One person pushes a 320 kg hospital cart by a rail round its back. Design that rail; the brackets exist.

All sizes lie in the rail's own plane, from the line through its two front bolts. The front brackets end in faces 30 mm square, with broken edges, 40 mm behind that line and centred 297 mm to each side of the cart's middle. Two 18 mm posts come out from the cabinet's sides 415 mm behind the line, and end 282 mm from the middle. All four are aluminium and will be welded to the rail. The cabinet's back is 550 mm behind the line; leave at least 40 mm there for gloved knuckles.

Design for 400 N forward at the middle of the rear bar. It is wiped with disinfectant every day, so no open ends or joints to trap dirt. 50 a year.

One bent tube gives a smooth rail with no joint in the hand's way, and both its ends close on the brackets. I take 30 mm tube: it matches the bracket faces, its outside meets the posts at 282 mm, and it suits a hand.

The rear bar's axis lies 615 mm back, which leaves 50 mm for knuckles. Both corners have a 60 mm radius, two tube diameters, so the wall does not fold. The material is 6063, bent in the T4 temper and then aged to T6; it welds to the aluminium brackets.

With a 3 mm wall the section modulus is 1,565 mm³. Taken as a simple beam, the 594 mm bar sees 400 × 594 / 4 = 59 N·m, or 38 MPa. That leaves room for the strength that welding takes away near the joints.

The tube has a 3 mm vent in its underside, 30 mm behind one front bracket's face. Without it, as the second end is welded shut, the hot air inside can blow through the last of the seam and leave a pinhole that lets disinfectant in. After welding, an aluminium pin closes the vent: it is pressed in with adhesive, so that it can't drop into the tube, and dressed flush.

The model, in CadQuery:

```python
"""Handle rail."""

import cadquery as cq

HANDLE_X = 297
HANDLE_L = 615
HANDLE_D = 30
HANDLE_R = 60
HANDLE_END = 40
HANDLE_WALL = 3
VENT_D, VENT_Y = 3, HANDLE_END + 30

x = HANDLE_X
path = (
    cq.Workplane("XY")
    .moveTo(x, HANDLE_END)
    .lineTo(x, HANDLE_L - HANDLE_R)
    .tangentArcPoint((x - HANDLE_R, HANDLE_L), relative=False)
    .lineTo(-x + HANDLE_R, HANDLE_L)
    .tangentArcPoint((-x, HANDLE_L - HANDLE_R), relative=False)
    .lineTo(-x, HANDLE_END)
)
rail = (
    cq.Workplane("XZ", origin=(x, HANDLE_END, 0))
    .circle(HANDLE_D / 2)
    .circle(HANDLE_D / 2 - HANDLE_WALL)
    .sweep(path)
)

# lets hot air out during welding; a pin closes it afterwards
vent = cq.Workplane("XY", origin=(x, VENT_Y, -HANDLE_D / 2)).cylinder(3 * HANDLE_WALL, VENT_D / 2)

result = rail.cut(vent)
```
